This is the top of a six-rotor toy drone: canopy, arm tops and motor pods. Origin is the craft's centre on the flat seam; y points to the tail. It closes onto a lower shell of equal outline.

- Shafts: radius 149 mm at 60°, 0° and −60°, mirrored. Pods are 26.4 mm across. Arms head outward at 72°, 14° and −60°.
- 1.7 mm screws come from below, inboard of the shafts at 27/66/118, 27/66/110 and 27/87 mm; also 15 mm outboard, and at (±8, 58).
- Gear carriers need a stop at z = 4. Keyhole-shaped motor caps pass up through each pod.
- Each guard brings two 2.2 mm pegs, 4 mm long, at (5, ±7) from its shaft, and a 1.7 x 8 mm screw at (8.5, 0), with x away from the craft's centre.
- Light boards, 45 mm inboard, must be held down at z = −3.4.
- A triangular button rises at y = −17.
- Blows must pass to the battery bay's walls at x = ±16.4, z = −5.

The electronics below need air. 60,000 a year; moulds without slides.

One ABS injection moulding covers the canopy and all six arms, so no arm joint carries load. Pin gates on the canopy and the arms keep the flow short enough for thin walls.

Walls are 1 mm. The pod decks are 5 mm high, which puts their undersides at z = 4 to stop the carriers. Screws enter 3.6 mm bosses with 1.35 mm pilots from below, so the shell joint doesn't show on top. Each deck also has sockets for the guard's pegs and screw.

Slim posts reach down to the light boards. Two 2.4 mm posts under the canopy end over the bay's side walls and take a blow past the pack.

The arm grooves are 0.85 mm deep. The roof swells behind them, so the wall isn't thinned there. Eight open cells in the nose's honeycomb let air out. A collar round the button's opening guides it and stops its flange. All recesses and bosses release in the mould's opening direction.

CAD program (build123d, mm):

```python
"""Upper shell."""

import functools
import math
from bisect import bisect
from build123d import *

WALL = 1.0
DRAFT = 1.0
RIB = 0.9
ROTOR_CIRCLE = 149
BEARING = {"long": 60, "middle": 0, "short": -60}
HEADING = {"long": 72, "middle": 14, "short": -60}
POD_R, DECK, WELL = 13.2, 5, 9
ARM_FLOOR = 6.5
POD_ROWS = [(s, -w, w, DECK, WELL) for s, w in ((0, POD_R), (3, 12.8), (6, 11.8), (10, 10.3), (14, 9.2), (17, 8.8))]
ARM_ROWS = {
    "long": POD_ROWS + [(22, -8.3, 8.7, DECK, 8.2), (31, -8.3, 8.8, 5.8, ARM_FLOOR), (60, -9.3, 10, 8, ARM_FLOOR), (85, -9.8, 11.8, 9, 7), (110, -10.6, 14, 10, 7.5), (150, -10, 15, 11, 8), (176, -9, 12, 11, 8)],
    "middle": POD_ROWS + [(22, -8.6, 8.3, DECK, 8.2), (31, -9.6, 7.5, 5.8, ARM_FLOOR), (60, -14.5, 5.3, 8, ARM_FLOOR), (84, -18.2, 4.4, 9.5, 7.5), (110, -20.2, 4.2, 11.2, 9), (122, -20.2, 4.8, 12.4, 10), (130, -20.2, 5, 14.6, 10), (137, -20, 5, 17.4, 10), (143, -19.6, 5, 18.2, 10)],
    "short": POD_ROWS + [(22, -8.3, 8.2, DECK, 8.2), (31, -8.5, 7.8, 5.8, ARM_FLOOR), (60, -13.2, 7.9, 8, ARM_FLOOR), (88, -18.8, 8.1, 9.5, 7), (104, -21.5, 8, 10, 7)],
}
TOP_SECTION = [(0, 2, 0, 3), (21, 2, 0, 3), (42, 4, 0.6, 8), (180, 5, 1, 12)]
BLEND_SECTION = TOP_SECTION[:3] + [(108, 4.7, 0.9, 11), (126, 5.2, 1.3, 16), (144, 5, 2.2, 22)]  # the middle arms, which rise into the canopy
BELLY_SECTION = [(0, 2, 0, 2), (20, 2, 0, 2), (32, 3.5, 0, 3), (180, 4.5, 0, 5)]
STRAKE_ROWS = [(70, -8.2, -1, 3.5, 3.2), (75, -11.2, -2, 5, 3.6), (108, -12.5, -3, 5.5, 3.6), (146, -11.5, -2, 6, 3.6), (151, -8.8, -1, 4.5, 3.2)]
STRAKE_SECTION = [(0, 2, 0, 5), (180, 2, 0, 5)]
GROOVE_W, GROOVE_DEPTH, RECESS_DRAFT = 2.3, 0.85, 38
GROOVES = {
    "long": [((85, 5.8), (98.5, -4.6)), ((91.8, 6.4), (106, -4.8)), ((98.6, 7), (113.5, -5))],
    "middle": [((88, 0), (90.3, -9.5)), ((93, 0), (95.4, -10.2)), ((98, 0), (100.6, -10.9)), ((103, 0), (105.8, -11.6))],
    "short": [((73.3, -1.2), (72.4, -8)), ((78.6, -1), (77.6, -8.7)), ((83.6, -0.8), (82.4, -9.5))],
}
POD_SLOTS, POD_SLOT, POD_SLOT_ANGLE = [(-2.6, 8.3), (-5, 7.8), (-7.4, 7.2)], (2.6, 1.0), 115
LUG_AT = 15
LUG_D = 4.2
LUG_UP = 4.9
SPINE_PLAN = [(0, 72.3), (7.5, 71.2), (12.5, 68.2), (17, 62), (20, 45), (23, 20), (25.4, -8), (25.4, -29), (21.4, -46), (18.4, -55), (14, -61.5), (7.6, -64.6), (0, -65.5)]
CHEEK_PLAN = [(0, 64), (11, 63.8), (18, 62.6), (21.7, 60), (24.4, 53.5), (27.2, 40), (28.1, 27), (28, 9), (27.2, -12), (23, -26), (12, -33), (0, -34)]
CHEEK_TOP = [(0, 1, 1), (7, 0.965, 0.97), (13, 0.85, 0.86), (17.5, 0.65, 0.68), (20, 0.42, 0.48)]
SPINE_BELLY = [(0, 1, 1), (-6, 0.96, 0.98), (-12, 0.82, 0.92)]
RIDGE = [(72.6, 0), (71.6, 6.5), (68.5, 11.8), (62, 16), (45, 21), (20, 24.5), (-2, 25.6), (-20, 25), (-40, 22), (-52, 18), (-60, 12.5), (-64.2, 6.5), (-65.9, 0)]  # y and height of the top
SPINE_SHARE, SPINE_CROWN_R, SPINE_EDGE = 0.66, 75, 2.6  # the top facet's share of the width, its crown, its rounded edge
HONEY_Y, HONEY_PITCH, HONEY_CELL, HONEY_DEPTH = -42, (2.4, 3.15), (1.7, 3.4), 0.6
HONEY_THROUGH = 3  # depth to which the open cells are cut
HONEY_ROWS = (1, 2, 7, 8, 7, 4)
HONEY_OPEN = [(0, 0), (3, 3), (3, 7), (4, 0), (5, 3)]
BUTTON_Y, BUTTON_R, BUTTON_CORNER, BUTTON_GAP = -17, 4.8, 1.7, 0.2
BUTTON_TOP = 26.8
BUTTON_COLLAR = 22
COLLAR_LEAD = 0.4
PILOT = 1.35
BOSS_D = 3.6
SCREW_L = 6
SCREW_SEAT = 2.2
ARM_BOSSES = {"long": (27, 66, 118), "middle": (27, 66, 110), "short": (27, 87)}
TAIL_BOSS = (8, 58)
CANOPY_POST, CANOPY_POST_D = (16.4, 24), 2.4  # one on each side wall of the bay, so that a blow on the canopy passes beside the pack
CAP_TOP = 21.5
CAP_WALL = 1.0
CAP_DRAFT = 2
CAP_NECK = 4.6
CAP_BULB = 5.8
CAP_BULB_AT = 13.4
CAP_WAIST_R = 30
CAP_FOOT = DECK - WALL - CAP_WALL
GUARD_SCREW_AT = 8.5
GUARD_PEG, GUARD_PEG_D, GUARD_PEG_L = (5, 7), 2.2, 4
BAY_ROOF = -6
LIGHT_AT = 45
LENS_T = 1.1
LENS_Z = WALL - ARM_FLOOR + 0.2
LIGHT_BOARD = (26, 6, 0.8)
LIGHT_POST_AT = 8.5


def slope(degrees):
    return math.tan(math.radians(degrees))


def between(rows, x):
    """The row at x, on curves that pass through the given rows, start level and never overshoot."""
    rates = [[(v - u) / (b[0] - a[0]) for u, v in zip(a[1:], b[1:])] for a, b in zip(rows, rows[1:])]
    slopes = [[0] * len(rates[0]), *([2 * p * q / (p + q) if p * q > 0 else 0 for p, q in zip(a, b)] for a, b in zip(rates, rates[1:])), rates[-1]]
    k = min(max(bisect([row[0] for row in rows], x) - 1, 0), len(rows) - 2)
    h = rows[k + 1][0] - rows[k][0]
    t = (x - rows[k][0]) / h
    return [(1 + 2 * t) * (1 - t) ** 2 * a + t * (1 - t) ** 2 * h * p + t * t * (3 - 2 * t) * b + t * t * (t - 1) * h * q for a, b, p, q in zip(rows[k][1:], rows[k + 1][1:], slopes[k], slopes[k + 1])]


def stations(start, end, step):
    count = round(abs(end - start) / step)
    return [start + (end - start) * k / count for k in range(count + 1)]


def cone(d, z0, z1, at=(0, 0), draft=DRAFT):
    """A round boss or pin, d across at z0, that widens by its draft toward z1."""
    base, length = Plane((*at, z0), z_dir=(0, 0, z1 - z0)), abs(z1 - z0)
    return Solid.make_cone(d / 2, d / 2 + length * slope(draft), length, base) if draft else Solid.make_cylinder(d / 2, length, base)


def sided(degrees, side):
    return degrees if side > 0 else 180 - degrees


def shaft_place(arm, side=1):
    """At a rotor's shaft on the seam, x pointing away from the centre."""
    return Rot(0, 0, sided(BEARING[arm], side)) * Pos(ROTOR_CIRCLE, 0)


def pod_place(arm, side=1):
    """At a rotor's shaft on the seam, x pointing outward along the arm."""
    return shaft_place(arm, side) * Rot(0, 0, side * (HEADING[arm] - BEARING[arm]))


def arm_middle(arm, s):
    right, left = between(ARM_ROWS[arm], s)[:2]
    return (right + left) / 2


def along_arm(arm, s, side=1):
    """On the arm's middle line, s inboard of the shaft, in the pod's frame."""
    turn = math.degrees(math.atan2(arm_middle(arm, s - 10) - arm_middle(arm, s + 10), 20))
    return Pos(-s, side * arm_middle(arm, s)) * Rot(0, 0, side * turn)


def arm_edges(rows, sections, s, up, inset):
    """The outline of half an arm from seam to seam: side, corner, crown, corner, side."""
    right, left, high, low = between(rows, s)
    corner, crown, lean = between(sections, s)
    rise = (between(rows, s + 1)[2] - high) * (up > 0)
    high, corner, middle = (high if up > 0 else low) - inset * math.hypot(1, rise), corner - 0.8 * inset, (right + left) / 2
    peak, ends = Vector(-s, middle, up * (high + crown)), []
    for y, way in ((right + inset, 1), (left - inset, -1)):
        foot, knee = Vector(-s, y, 0), Vector(-s, y + way * slope(lean) * (high - crown), up * (high - crown))
        ends.append((foot, knee + (foot - knee).normalized() * corner, knee, knee + (peak - knee).normalized() * corner))
    a, b = ends
    return [Edge.make_line(*a[:2]), Edge.make_bezier(*a[1:]), Edge.make_bezier(a[3], peak, b[3]), Edge.make_bezier(*b[:0:-1]), Edge.make_line(b[1], b[0])]


def arm_sections(rows, sections, up, inset, spots):
    outlines = [arm_edges(rows, sections, s, up, inset) for s in spots]
    return [Face(Wire([*edges, Edge.make_line(edges[-1] @ 1, edges[0] @ 0)])) for edges in outlines]


@functools.cache
def arm_body(arm, up, inset=0.0):
    """Half an arm with its round pod, above (1) or below (-1) the seam; with an inset, the room in it."""
    sections = BELLY_SECTION if up < 0 else BLEND_SECTION if arm == "middle" else TOP_SECTION
    side, corner = arm_edges(ARM_ROWS[arm], sections, 0, up, inset)[:2]
    with BuildPart() as body:
        loft(arm_sections(ARM_ROWS[arm], sections, up, inset, [ARM_ROWS[arm][-1][0] * t**1.2 for t in stations(0, 1, 1 / 28)]))
        inner = Wire.make_polygon([corner @ 1, (0, 0, (corner @ 1).Z), (0, 0, 0), side @ 0], close=False)
        revolve(Face(Wire([side, corner, *inner.edges()])), Axis.Z, 180)
        if arm == "long":
            loft(arm_sections(STRAKE_ROWS, STRAKE_SECTION, up, inset, [row[0] for row in STRAKE_ROWS]), ruled=True)
    return body.part


def contours(plan, levels, inset):
    """Level sections of a canopy body; with an inset, those of the room in it."""
    ring = plan + [(-x, y) for x, y in plan[-2:0:-1]]
    rings = [[Vector(x * wide, y * long, z) for x, y in ring] for z, wide, long in levels]
    spacing = [0]
    for a, b in zip(rings[0], rings[0][1:] + rings[0][:1]):
        spacing.append(spacing[-1] + (b - a).length)
    faces = []
    for k, points in enumerate(rings):
        line = Edge.make_spline(points, periodic=True, parameters=spacing)
        below, above = rings[max(k - 1, 0)], rings[min(k + 1, len(rings) - 1)]
        moved = []
        for point, t, a, b in zip(points, spacing, below, above):
            inward = Vector(line.geom_adaptor().DN(t, 1)).normalized().cross(Vector(0, 0, 1))
            moved.append(point + inward * inset * math.hypot(1, (b - a).dot(inward) / (b - a).Z))
        faces.append(Face(Wire([Edge.make_spline(moved, periodic=True, parameters=spacing)])))
    return faces


def crossing(line, y):
    """The point of an outline at y."""
    return next(a + (b - a) * ((y - a.Y) / (b.Y - a.Y)) for a, b in zip(line, line[1:]) if a.Y >= y > b.Y)


def ridge_line(inset=0.0):
    line = Edge.make_spline([(0, y, z) for y, z in RIDGE])
    return [line @ t + (line % t).cross(Vector(-inset, 0, 0)) for t in stations(0, 1, 0.004)]


@functools.cache
def spine_body(inset=0.0):
    """The canopy's middle: full flanks, and a crowned top facet between two rounded edges."""
    outline, ridge, faces = contours(SPINE_PLAN, SPINE_BELLY, inset)[0].edge(), ridge_line(inset), []
    tail, nose = 0.01, 0.49
    for t in stations(0, 1, 1 / 26):
        foot = outline @ (tail + (nose - tail) * (t - 0.1 * math.sin(2 * math.pi * t)))
        half, y, high = foot.X, foot.Y, crossing(ridge, foot.Y).Z
        facet = SPINE_SHARE * (half + inset) - 0.6 * inset
        crown, edge = min(facet**2 / (2 * SPINE_CROWN_R), high / 5), min(SPINE_EDGE - 0.6 * inset, facet / 3, high / 4)
        flank, knee, peak = Vector(half - 0.04 * high, y, 0.55 * high), Vector(facet, y, high - crown), Vector(0, y, high + crown)
        right = [foot, flank, knee + (flank - knee).normalized() * edge, knee, knee + (peak - knee).normalized() * edge]
        net = [*right, peak, *(Vector(-p.X, y, p.Z) for p in right[::-1])]
        faces.append(Face(Wire([*(Edge.make_bezier(*net[k:k + 3]) for k in range(0, 10, 2)), Edge.make_line(net[-1], foot)])))
    with BuildPart() as body:
        loft(faces)
    return body.part


@functools.cache
def canopy_body(inset=0.0):
    """The spine, and the cheeks that swell out of it."""
    with BuildPart() as body:
        add(spine_body(inset))
        loft(contours(CHEEK_PLAN, CHEEK_TOP, inset))
    return body.part


def cap_plan(z, grow=0.0):
    """The cap's keyhole outline at a height: a round at the shaft, a round at the motor, and a waist between."""
    grow += (CAP_TOP - z) * slope(CAP_DRAFT)
    near, far = CAP_NECK + CAP_WAIST_R, CAP_BULB + CAP_WAIST_R
    x = (near**2 - far**2 + CAP_BULB_AT**2) / (2 * CAP_BULB_AT)
    waist, bulb = Vector(-x, math.sqrt(near**2 - x**2)), Vector(-CAP_BULB_AT, 0)
    a, b = waist.normalized() * (CAP_NECK + grow), bulb + (waist - bulb).normalized() * (CAP_BULB + grow)
    with BuildSketch(Plane.XY.offset(z)) as plan:
        with BuildLine():
            ThreePointArc((a.X, -a.Y), (CAP_NECK + grow, 0), a)
            ThreePointArc(b, (-CAP_BULB_AT - CAP_BULB - grow, 0), (b.X, -b.Y))
            for way in (1, -1):
                ThreePointArc((a.X, way * a.Y), (waist.X, way * (waist.Y - CAP_WAIST_R + grow)), (b.X, way * b.Y))
        make_face()
    return plan.sketch


def button_plan(z, grow=0.0):
    """The button's rounded triangle, about its own centre."""
    with BuildSketch(Plane.XY.offset(z)) as plan:
        RegularPolygon(BUTTON_R + grow, 3, major_radius=False, rotation=-90)
        fillet(plan.vertices(), BUTTON_CORNER + grow)
    return plan.sketch


def on_top(body, x, y):
    """The point of a body's top at x, y, and its normal."""
    return body.find_intersection_points(Axis((x, y, 40), (0, 0, -1)))[0]


def grooves(arm, wall=0.0):
    """An arm's grooves, with sloping sides; with a wall, the swellings behind them."""
    cutters = []
    for (s0, y0), (s1, y1) in GROOVES[arm]:
        a, b = on_top(arm_body(arm, 1), -s0, y0)[0], on_top(arm_body(arm, 1), -s1, y1)[0]
        middle, normal = on_top(arm_body(arm, 1), -(s0 + s1) / 2, (y0 + y1) / 2)
        way = (b - a).normalized()
        top = Plane((a + b + middle * 2) / 4, x_dir=way, z_dir=normal - way * normal.dot(way))
        with BuildPart() as cutter:
            for z in (-GROOVE_DEPTH - wall, 0.6):
                width = GROOVE_W + 2 * (z * slope(RECESS_DRAFT) + wall * math.hypot(1, slope(RECESS_DRAFT)))
                with BuildSketch(top.offset(z)):
                    RectangleRounded((b - a).length + width, width, width / 4)
            loft()
        cutters.append(cutter.part)
    return cutters


def honeycomb():
    """The cells of the honeycomb's right half: open ones, and blind ones with sloping sides."""
    w, h, cells = HONEY_CELL[0] / 2, HONEY_CELL[1] / 2, []
    corners = [(0, h), (-w, h / 3), (-w, -h / 3), (0, -h), (w, -h / 3), (w, h / 3)]
    for row, count in enumerate(HONEY_ROWS):
        for k in range(count - 1, -1, -2):
            middle, normal = on_top(spine_body(), k * HONEY_PITCH[0] / 2, HONEY_Y - row * HONEY_PITCH[1])
            levels = ((-HONEY_THROUGH, 1), (1, 1)) if (row, k) in HONEY_OPEN else ((-HONEY_DEPTH, 0.45), (0.25, 1.2))
            cells.append(Solid.make_loft([Wire.make_polygon([middle + Vector(x, y, -(x * normal.X + y * normal.Y) / normal.Z) * size + Vector(0, 0, z) for x, y in corners]) for z, size in levels], ruled=True))
    return cells


def layer(plan, body, depth):
    """What lies within a plan and less than depth under the body's top."""
    with BuildPart() as part:
        extrude(plan.moved(Pos(0, 0, 2)), 40, dir=(0, 0, 1))
        add(body.moved(Pos(0, 0, -depth)), mode=Mode.SUBTRACT)
    return part.part


def guard_seat(arm):
    """The guard's frame within the pod's."""
    return Rot(0, 0, BEARING[arm] - HEADING[arm])


def guard_pegs():
    return [(GUARD_PEG[0], way * GUARD_PEG[1]) for way in (1, -1)]


def right_arms(arm_part):
    return [arm_part(arm).moved(pod_place(arm)) for arm in BEARING]


def right_half(body):
    with BuildPart() as half:
        add(body)
        split(bisect_by=Plane.YZ.offset(0), keep=Keep.TOP)
    return half.part


def shell_screws(sides=(1, -1)):
    """Where the screws that close the shells stand, the lugs apart."""
    spots = [(pod_place(arm) * Pos(-s, arm_middle(arm, s))).position for arm in BEARING for s in ARM_BOSSES[arm]]
    return [(side * x, y) for side in sides for x, y in [*((p.X, p.Y) for p in spots), TAIL_BOSS]]


def light_place(arm, side=1):
    return pod_place(arm, side) * along_arm(arm, LIGHT_AT, side)


def upper_arm_skin(arm):
    with BuildPart() as skin:
        add(arm_body(arm, 1))
        add(grooves(arm), mode=Mode.SUBTRACT)
        # screw lug at the tip
        with BuildSketch():
            with Locations((LUG_AT - 1.5, 0)):
                SlotCenterToCenter(3, LUG_D)
        extrude(amount=LUG_UP, taper=DRAFT)
        # openings in the deck: motor cap and vents
        with BuildSketch(Plane.XY.offset(CAP_FOOT - 0.6)):
            add(cap_plan(CAP_FOOT, 0.1).moved(Pos(0, 0, -CAP_FOOT)))
            for way in (1, -1):
                with Locations(*[(x, way * y) for x, y in POD_SLOTS]):
                    SlotOverall(*POD_SLOT, rotation=way * POD_SLOT_ANGLE)
        extrude(amount=DECK, mode=Mode.SUBTRACT)
        # holes for the guard's screw and pegs
        holes = [cone(PILOT, -1, DECK + 1, (GUARD_SCREW_AT, 0), 0.5), *(cone(GUARD_PEG_D + 0.06, DECK - GUARD_PEG_L - 0.5, DECK + 1, at, 0.5) for at in guard_pegs())]
        add([hole.moved(guard_seat(arm)) for hole in holes], mode=Mode.SUBTRACT)
    return skin.part


def upper_arm_room(arm):
    with BuildPart() as room:
        add(arm_body(arm, 1, WALL))
        # the roof follows the grooves; bosses for the guard's screw and pegs
        bosses = [cone(BOSS_D, -1, DECK, (GUARD_SCREW_AT, 0)), *(cone(GUARD_PEG_D + 2 * RIB, DECK - GUARD_PEG_L, DECK, at) for at in guard_pegs())]
        add([*grooves(arm, WALL), *(boss.moved(guard_seat(arm)) for boss in bosses)], mode=Mode.SUBTRACT)
    return room.part


@functools.cache
def upper_skin():
    """The upper shell's outside as one solid, with its recesses and openings."""
    with BuildPart() as skin:
        add(right_half(canopy_body()))
        button = Solid.extrude(button_plan(BUTTON_COLLAR - 1, BUTTON_GAP).face(), (0, 0, 10)).moved(Pos(0, BUTTON_Y))
        add([button, *honeycomb()], mode=Mode.SUBTRACT)
        add(right_arms(upper_arm_skin))
    return skin.part


@functools.cache
def upper_room():
    """The room in the upper shell, less its bosses, the canopy's posts and the button's collar."""
    with BuildSketch() as vent:
        with Locations((0, HONEY_Y - 2.7 * HONEY_PITCH[1])):
            RectangleRounded(21, 21, 8)
    with BuildPart() as room:
        add(right_half(canopy_body(WALL)))
        collar = Solid.extrude(button_plan(BUTTON_COLLAR, BUTTON_GAP + WALL).face(), (0, 0, 5)).moved(Pos(0, BUTTON_Y))
        add([collar, layer(vent.sketch, spine_body(WALL), HONEY_DEPTH)], mode=Mode.SUBTRACT)
        # lead-in at the collar's mouth
        mouth = button_plan(BUTTON_COLLAR, BUTTON_GAP + COLLAR_LEAD).moved(Pos(0, BUTTON_Y))
        add(right_half(Solid.extrude_taper(mouth.face(), (0, 0, 2 * COLLAR_LEAD), 40)))
        add(right_arms(upper_arm_room))
        add([cone(CANOPY_POST_D, BAY_ROOF + WALL, BUTTON_TOP, CANOPY_POST, 0.6), *(cone(BOSS_D, 0, 20, at, 0.6) for at in shell_screws([1]))], mode=Mode.SUBTRACT)
    return room.part


def upper_pilots():
    lugs = [cone(PILOT, LUG_UP - WALL, -1, (LUG_AT, 0), 0.5).moved(pod_place(arm)) for arm in BEARING]
    return lugs + [cone(PILOT, SCREW_L - SCREW_SEAT + 0.6, -1, at, 0.5) for at in shell_screws([1])]


def upper_posts():
    """Posts that keep the light boards on their lenses, and the feet of the canopy's posts."""
    tip = LENS_Z + LENS_T + LIGHT_BOARD[2]
    posts = [cone(2.2, tip, between(ARM_ROWS[arm], LIGHT_AT - x)[2] - WALL / 2, (x, 0)).moved(light_place(arm)) for arm in BEARING for x in (LIGHT_POST_AT, -LIGHT_POST_AT)]
    return posts + [cone(CANOPY_POST_D, BAY_ROOF + WALL, 0, CANOPY_POST, 0.6)]


with BuildPart() as shell:
    add(upper_skin())
    add([upper_room(), *upper_pilots()], mode=Mode.SUBTRACT)
    add(upper_posts())
    mirror(about=Plane.YZ)

result = shell.part
```
